- The cover protects the encoder at the rear of a servo motor and anchors the encoder lead; IP55.
- Datum: joint face to the rear bracket, on the axis; z rearward, y up.
- The bracket has a ring of 53.94 mm, 3.1 high, with a 1 mm O-ring centred at z 1.35.
- M3 threads in the bracket, from z 0 down, at (−26, 15.5) and every 90°; pan screws 30 long.
- Inside: a board of 46 mm diameter up to z 16.3, and wires up to z 27.2.
- Lead, 6 mm, leaves at the top at z 6.3. Its clamp, 24 × 10.5, stands there on two M2.5 × 10 screws at x ±9.5, which reach 2.9 mm into the cover.
- Outside: within 60 mm square, and no further than z 46. M5 screws on a 70 mm circle at 45° need a straight key from behind.
- Quantity: 50,000 a year.

A closed pot with pockets and inner ribs is a die-casting job. Only the joint face and the mouth are turned, and the holes drilled and tapped.

The mouth is turned to 54 mm for 3.3 mm, with a lead-in so that the O-ring is not cut. Behind it the room narrows by 1.8° a side and the outside by 0.9°, for release from the die. With a 2.2 mm roof the cover is 32.5 mm long, which leaves about 3 mm over the wires.

The corners are fluted for the key. Beside each flute a pocket 5.5 mm deep takes a screw head, so a 30 mm screw gets 3 mm into its thread.

At the clamp's screws the bare wall would be about 5 mm, and a tapped hole with its drill point is 5.2 mm deep. Two ribs inside thicken the wall there and keep the holes blind, so no water gets in past the threads.

The model, in FreeCAD:

```python
"""Encoder cover."""

import FreeCAD as App
import Part
from FreeCAD import Vector
from math import cos, radians, sin, tan

BODY, BODY_L = 60, 96.5
FLUTE_R, SHOULDER_R = 5.5, 3
COVER_AT = 64
SHOULDER_HOLE = (26, 15.5)  # the cover's four screws stand in every second shoulder
STOCK = 0.5
CORE_DRAFT = 3
LEAD_IN = 0.4
CLEAR = {2: 2.4, 2.5: 2.9, 3: 3.4}
PITCH = {2: 0.4, 2.5: 0.45, 3: 0.5, 5: 0.8}
STATOR_D = 54
COVER_L, COVER_FLUTE_AT, COVER_DRAFT, COVER_EDGE_R = BODY_L - COVER_AT, 20, 0.9, 1
SCREW_POCKET, SCREW_POCKET_R, SCREW_POCKET_DEPTH = (22.5, 11), 3, 5.5
COVER_WALL, COVER_CORE_DRAFT, COVER_SEAT, LEAD_HOLE = 2.2, 1.8, 3.3, 6.5
CLAMP_RIB_W, CLAMP_RIB_FOOT, CLAMP_RIB_AT, CLAMP_TAP = 6.6, 22.6, 3.9, 3.7
CLAMP_AT = 70.3
CLAMP_SCREW = 9.5


def polar(r, angle):
    return r * cos(radians(angle)), r * sin(radians(angle))


def quartered(x, y):
    return [(x, y), (-y, x), (-x, -y), (y, -x)]


def slope(length, angle):
    return length * tan(radians(angle))


COVER_HOLES = quartered(-SHOULDER_HOLE[0], SHOULDER_HOLE[1])
CLAMP_SCREWS = [(side * CLAMP_SCREW, 0) for side in (1, -1)]
CLAMP_SEAT = Vector(0, BODY / 2 - slope(CLAMP_AT - COVER_AT, COVER_DRAFT), CLAMP_AT - COVER_AT)
CLAMP_NORMAL = Vector(0, *polar(1, COVER_DRAFT))


def rounded(corners):
    """A closed wire through (point, radius) corners."""
    turns = []
    for i, (p, r) in enumerate(corners):
        if not r:
            turns.append((p,))
            continue
        a = (corners[i - 1][0] - p).normalize()
        b = (corners[(i + 1) % len(corners)][0] - p).normalize()
        half = a.getAngle(b) / 2
        middle = p + (a + b).normalize() * (r / sin(half) - r)
        turns.append((p + a * (r / tan(half)), middle, p + b * (r / tan(half))))
    edges = []
    for i, turn in enumerate(turns):
        edges.append(Part.LineSegment(turns[i - 1][-1], turn[0]).toShape())
        if len(turn) == 3:
            edges.append(Part.Arc(*turn).toShape())
    return Part.Wire(edges)


def revolved(*points):
    """A round piece from half of its section, in (radius, z) corners; a third number rounds that corner."""
    wire = rounded([(Vector(p[0], 0, p[1]), p[2] if len(p) > 2 else 0) for p in points])
    return Part.Face(wire).revolve(Vector(0, 0, 0), Vector(0, 0, 1), 360)


def fluted(z, inset=0.0):
    """The body's outline: a square with a flute in each corner, for the flange bolts and their key."""
    side, flute = BODY / 2 - inset, COVER_FLUTE_AT - inset
    shoulder_r, flute_r = SHOULDER_R - inset, FLUTE_R + inset
    corners = []
    for quarter in zip(quartered(side, flute), quartered(flute, flute), quartered(flute, side)):
        for (x, y), r in zip(quarter, (shoulder_r, flute_r, shoulder_r)):
            corners.append((Vector(x, y, z), r))
    return rounded(corners)


def rounded_rectangle(x, y, z, w, h, r):
    return rounded([(Vector(x + i * w / 2, y + j * h / 2, z), r) for i, j in ((-1, -1), (1, -1), (1, 1), (-1, 1))])


def tapered_block(x, y, z, w, h, r, depth, taper):
    """A rounded block going down from z, narrowing by taper on every side."""
    inset = slope(depth, taper)
    top = rounded_rectangle(x, y, z, w, h, r)
    bottom = rounded_rectangle(x, y, z - depth, w - 2 * inset, h - 2 * inset, r - inset)
    return Part.makeLoft([top, bottom], True, True)


def tap_drill_depth(d, depth):
    return depth + 2 * PITCH[d]


def tapped(seat, normal, places, d, depth):
    """Blind tapped holes into the plane: the thread, the tap drill under it and the drill's point."""
    core, deep = (d - PITCH[d]) / 2, tap_drill_depth(d, depth)
    hole = revolved((0, 0), (d / 2, 0), (d / 2, -depth), (core, -depth), (core, -deep), (0, -deep - slope(core, 31)))
    turn = App.Rotation(Vector(0, 0, 1), normal)
    return [hole.transformed(App.Placement(seat + turn.multVec(Vector(x, y, 0)), turn).toMatrix()) for x, y in places]


def screw_pockets(z, depth, taper, wall=0.0):
    """The four open pockets for the cover's screw heads; with a wall, the bosses under them."""
    size = BODY / 4 + 2 * wall
    places = quartered(-SCREW_POCKET[0] - BODY / 8, SCREW_POCKET[1] + BODY / 8)
    return [tapered_block(x, y, z, size, size, SCREW_POCKET_R + wall, depth, taper) for x, y in places]


def encoder_cover_casting():
    roof, ledge = COVER_L - COVER_WALL, COVER_L - SCREW_POCKET_DEPTH
    mouth = STATOR_D / 2 - STOCK / 2
    room = revolved((0, -STOCK), (mouth, -STOCK), (mouth - slope(roof, COVER_CORE_DRAFT), roof, 1.5), (0, roof))
    for boss in screw_pockets(roof, roof - ledge + COVER_WALL, CORE_DRAFT + 1, COVER_WALL):
        room = room.cut(boss)
    for x, _ in CLAMP_SCREWS:  # ribs that keep the clamp's threads blind
        rib = tapered_block(x, CLAMP_RIB_FOOT + CLAMP_RIB_W, roof, CLAMP_RIB_W, 2 * CLAMP_RIB_W, 2, roof - CLAMP_RIB_AT, COVER_CORE_DRAFT)
        room = room.cut(rib)
    room = room.removeSplitter()

    casting = Part.makeLoft([fluted(-STOCK), fluted(COVER_L, slope(COVER_L + STOCK, COVER_DRAFT))], True, True)
    casting = casting.makeFillet(COVER_EDGE_R, [e for e in casting.Edges if e.BoundBox.ZMin > COVER_L - 0.01])
    for pocket in screw_pockets(COVER_L, SCREW_POCKET_DEPTH, CORE_DRAFT):
        casting = casting.cut(pocket)
    return casting.cut(room).removeSplitter()


seat = STATOR_D / 2
cover = encoder_cover_casting()
cover = cover.cut(revolved((0, -1), (BODY, -1), (BODY, 0), (seat + LEAD_IN, 0), (seat, LEAD_IN), (seat, COVER_SEAT), (0, COVER_SEAT)))
for x, y in COVER_HOLES:
    cover = cover.cut(Part.makeCylinder(CLEAR[3] / 2, COVER_L, Vector(x, y, 0)))
cover = cover.cut(Part.makeCylinder(LEAD_HOLE / 2, 9, CLAMP_SEAT + CLAMP_NORMAL, CLAMP_NORMAL * -1))
for hole in tapped(CLAMP_SEAT, CLAMP_NORMAL, CLAMP_SCREWS, 2.5, CLAMP_TAP):
    cover = cover.cut(hole)

result = cover.removeSplitter()
Part.show(result)
```
